- On one side of a robot wrist's fork, this part carries the swivelling head. The drive shaft for the last axis must pass through its middle.
- Datum: crossing of the swivel axis and the last axis, z outward along the swivel axis.
- Head: flat face at z = 45, bore 56 mm inward from it, four M4 threads on a 66 mm circle.
- Fork cheek: a ball bearing 75 × 95 × 10 from z = 56 to 66. Inward of it, the cheek's opening is 88 mm across.
- Drive shaft: 12 mm, in two sealed bearings 12 × 28 × 8, with a 12 × 22 × 7 seal. Spacers stand against the bearings at z = 37 and 66.
- The head is filled with fluid grease, sealed here by a 52 × 2 O-ring; the outside is dry.
- Load: up to 3.7 kN across the 75 mm bearing, from the payload at 2 g.
- It goes in from outside, once the head is in the fork; 1,200 a year.

Journal and shaft housing must share one axis, so I make them one piece of C45, turned, drilled and ground.

A collar 75.02 mm across and 21 mm long bridges the gap from the head's face at z = 45 to the cheek's outer side at z = 66. Its outer 10 mm carry the large bearing with a light press. It passes the 88 mm opening, so the part can go in after the head.

A spigot 55.96 mm across and 8 mm long centres it in the head and has room for the O-ring groove. The bearing load acts 16 mm from the joint: 3.7 kN makes 59 N m, or about 0.5 kN in the screw farthest from the tilting edge. Four long M4 through the collar hold that, while the spigot takes the shear.

Inside, the two small bearings sit at the ends, 21 mm between middles, with the seal behind the inner one. Their seats are 27.99 mm, so the rings can't creep.

The part in build123d (millimetres):

```python
"""Trunnion."""

import math
from collections import namedtuple
from build123d import *

X = Vector(1, 0, 0)
Z = Vector(0, 0, 1)
ORIGIN = Vector(0, 0, 0)
LEAD_IN = 0.8
PLAY = 0.04
PRESS, SNUG = 0.02, 0.01  # oversize of a pressed part, and of a ground shaft (k5)
PITCH = {3: 0.5, 4: 0.7, 5: 0.8, 6: 1, 8: 1.25, 10: 1.5, 12: 1.75, 16: 2}
CLEAR = {3: 3.4, 4: 4.5, 5: 5.5, 6: 6.6, 8: 9, 10: 11, 12: 13.5, 16: 17.5}
THIN_GROOVE = (1.6, 2.7)
NOTCH = 2
WRIST_SEALS = {"Cross shaft seal": (12, 22, 7), "Tube stub seal": (20, 30, 5), "Inner stub seal": (12, 19, 5)}  # good for 0.5 bar; 40 K of warming give 0.14, so the gear rooms have no vent
BEVEL_BACK = 33
SPACER, CARTRIDGE_D, CARTRIDGE_FLANGE, CARTRIDGE_PCD = 4, 56, (75, 6), 66
BEARINGS = {"6001": (12, 28, 8), "6004": (20, 42, 12), "6801": (12, 21, 5), "6903": (17, 30, 7), "6904": (20, 37, 9), "6905": (25, 42, 9), "6907": (35, 55, 10), "6006": (30, 55, 13), "6815": (75, 95, 10)}
TIGHT_SEAT = {size: od - SNUG for size, (_, od, _) in BEARINGS.items()}  # M7
SIDE = {"A6": 66, "A5": 88}  # outer sides of the fork's two cheeks, from the datum; this part ends flush with the one at 66
SWIVEL_HALF = 48


def facing(at, up, x_dir=None):
    """The plane through a point that looks along up."""
    return Plane(origin=at, z_dir=up, x_dir=x_dir or (X if abs(up.X) < 1e-6 else Z.cross(up) * math.copysign(1, up.X)))


def heading(angle):
    return Vector(math.cos(math.radians(angle)), math.sin(math.radians(angle)), 0)


def around(at, up, pcd, angles):
    return [facing(at, up).from_local_coords(heading(a) * pcd / 2) for a in angles]


def evenly(count, half_step=True):
    return [(k + half_step / 2) * 360 / count for k in range(count)]


def outline(points, plane=Plane.XY):
    """A polygon; a third number rounds that corner."""
    with BuildSketch() as sketch:
        with BuildLine():
            Polyline(*[p[:2] for p in points], close=True)
        make_face()
        for p in (p for p in points if len(p) > 2):
            fillet(sketch.vertices().sort_by_distance((*p[:2], 0))[0], p[2])
    return plane * sketch.face()


def turned(profile, at=ORIGIN, up=Z, mode=Mode.ADD):
    """Revolves a profile of (radius, height) about up."""
    plane = facing(at, up)
    revolve(outline(profile, Plane(origin=at, x_dir=plane.x_dir, z_dir=-plane.y_dir)), Axis(at, up), mode=mode)


def sleeve(bore, od, low, high, edge=0.0):
    """Profile of a plain ring or pin, with broken edges."""
    a, b = bore / 2, od / 2
    outer = [(b - edge, low), (b, low + edge), (b, high - edge), (b - edge, high)] if edge else [(b, low), (b, high)]
    return outer + ([(a + edge, high), (a, high - edge), (a, low + edge), (a + edge, low)] if edge and bore else [(a, high), (a, low)])


def rods(points, up, d, length, mode=Mode.SUBTRACT):
    """Cylinders from the points down against up."""
    add([Solid.make_cylinder(d / 2, length, facing(p - up * length, up)) for p in points], mode=mode)


Seat = namedtuple("Seat", "name at up d height cored fit true", defaults=(0, False, False))  # a round face or bore: its floor lies at `at`; a fit has a lead-in; a true floor sets an axis, and is flat to 0.02
Mouth = namedtuple("Mouth", "name at up d height", defaults=(0,))  # a lead-in at the other end of a bore
Groove = namedtuple("Groove", "name d floor low high")  # turned about z, from a shaft or bore of d to the diameter of its floor
Holes = namedtuple("Holes", "name kind points up d depth pitch", defaults=(0,))  # drill, ream or tap from the points down; a spot face clears depth above them
Flat = namedtuple("Flat", "name at up points height corner", defaults=(0,))  # a polygon in the plane that faces up, cleared height above it
Rim = namedtuple("Rim", "name at up d height width")  # an outside diameter that stands on `at`, cleared width round it
Notch = namedtuple("Notch", "name at up along length")  # a V groove of 90 degrees


def machine(features):
    for f in features:
        if isinstance(f, Seat):
            r, h = f.d / 2, f.height
            mouth = [(r, h - LEAD_IN), (r + LEAD_IN, h)] if f.fit else [(r, h)]
            turned([(0, 0), (r, 0), *mouth, (0, h)], f.at, f.up, Mode.SUBTRACT)
        elif isinstance(f, Mouth):
            turned([(0, -LEAD_IN), (f.d / 2, -LEAD_IN), (f.d / 2 + LEAD_IN, 0), (0, 0)], f.at, f.up, Mode.SUBTRACT)
        elif isinstance(f, Groove):
            turned(sleeve(*sorted((f.floor, f.d + math.copysign(1, f.d - f.floor))), f.low, f.high), mode=Mode.SUBTRACT)
        elif isinstance(f, Rim):
            turned(sleeve(f.d, f.d + 2 * f.width, 0, f.height), f.at, f.up, Mode.SUBTRACT)
        elif isinstance(f, Flat):
            extrude(outline([(*p, f.corner) if f.corner else p for p in f.points], facing(f.at, f.up)), f.height, f.up, mode=Mode.SUBTRACT)
        elif isinstance(f, Notch):
            with BuildSketch(mode=Mode.PRIVATE) as mouth:
                SlotOverall(f.length + 2 * NOTCH + 1, 2 * NOTCH + 1)
            extrude(facing(f.at + f.up / 2, f.up, f.along) * mouth.face(), NOTCH + 0.48, -f.up, taper=45, mode=Mode.SUBTRACT)
        elif f.kind == "spot":
            rods(f.points, -f.up, f.d, f.depth)
        else:
            rods(f.points, f.up, f.d, f.depth)
            if f.kind == "tap":
                pitch = f.pitch or PITCH[f.d]
                rods(f.points, f.up, f.d - pitch, f.depth + 2 * pitch)
            for p in f.points if f.kind == "ream" and f.d > 20 else ():  # the point of a large drill
                turned([(0, 0), (f.d / 2 - 0.05, 0), (f.d / 2 - 0.05, 0.6), (0, 0.6 + 0.3 * f.d)], p - f.up * f.depth, -f.up, Mode.SUBTRACT)


def ring_groove(middle):
    """For the O-ring on a cartridge's spigot."""
    return Groove("O-ring groove", CARTRIDGE_D, CARTRIDGE_D - 2 * THIN_GROOVE[0], middle - THIN_GROOVE[1] / 2, middle + THIN_GROOVE[1] / 2)


CARTRIDGE_START = BEVEL_BACK + SPACER
CARTRIDGES = {"A6": (SIDE["A6"], CARTRIDGE_FLANGE[1]), "A5": (SIDE["A5"], CARTRIDGE_FLANGE[1]), "trunnion": (SIDE["A6"], SIDE["A6"] - SWIVEL_HALF + 3)}  # outer end, length of the flange
CROSS_SEAL_FLOOR, CARTRIDGE_RING = CARTRIDGE_START + BEARINGS["6001"][2] + 1 + WRIST_SEALS["Cross shaft seal"][2], 4  # the seal sits behind the inner bearing, and the O-ring so far under the flange


def cartridge_profile(end, flange):
    od, width, start, r, rim = TIGHT_SEAT["6001"], BEARINGS["6001"][2], CARTRIDGE_START, (CARTRIDGE_D - PLAY) / 2, (CARTRIDGE_FLANGE[0] + PRESS) / 2
    outside, seal = [(r - LEAD_IN, start), (r, start + LEAD_IN), (r, end - flange), (rim, end - flange), (rim, end - 0.5), (rim - 0.5, end)], WRIST_SEALS["Cross shaft seal"][1] / 2
    outer = [(od / 2 + 0.5, end), (od / 2, end - 0.5), (od / 2, end - width), (od / 2 - 2, end - width), (od / 2 - 2, end - width - 1), (seal - 2, end - width - 1)]
    inner = [(seal - 2, CROSS_SEAL_FLOOR), (seal, CROSS_SEAL_FLOOR), (seal, start + width + LEAD_IN), (seal + LEAD_IN, start + width), (od / 2, start + width), (od / 2, start + 0.5), (od / 2 + 0.5, start)]
    return outside + outer + inner


def cartridge_groove(end, flange):
    return ring_groove(end - flange - CARTRIDGE_RING)


def cartridge_cuts(end, flange):
    return [Holes("screw holes", "drill", around(Z * end, Z, CARTRIDGE_PCD, evenly(4)), Z, CLEAR[4], flange + 1)]


name = "trunnion"

with BuildPart() as part:
    turned(cartridge_profile(*CARTRIDGES[name]))
    machine([cartridge_groove(*CARTRIDGES[name]), *cartridge_cuts(*CARTRIDGES[name])])

result = part.part
```
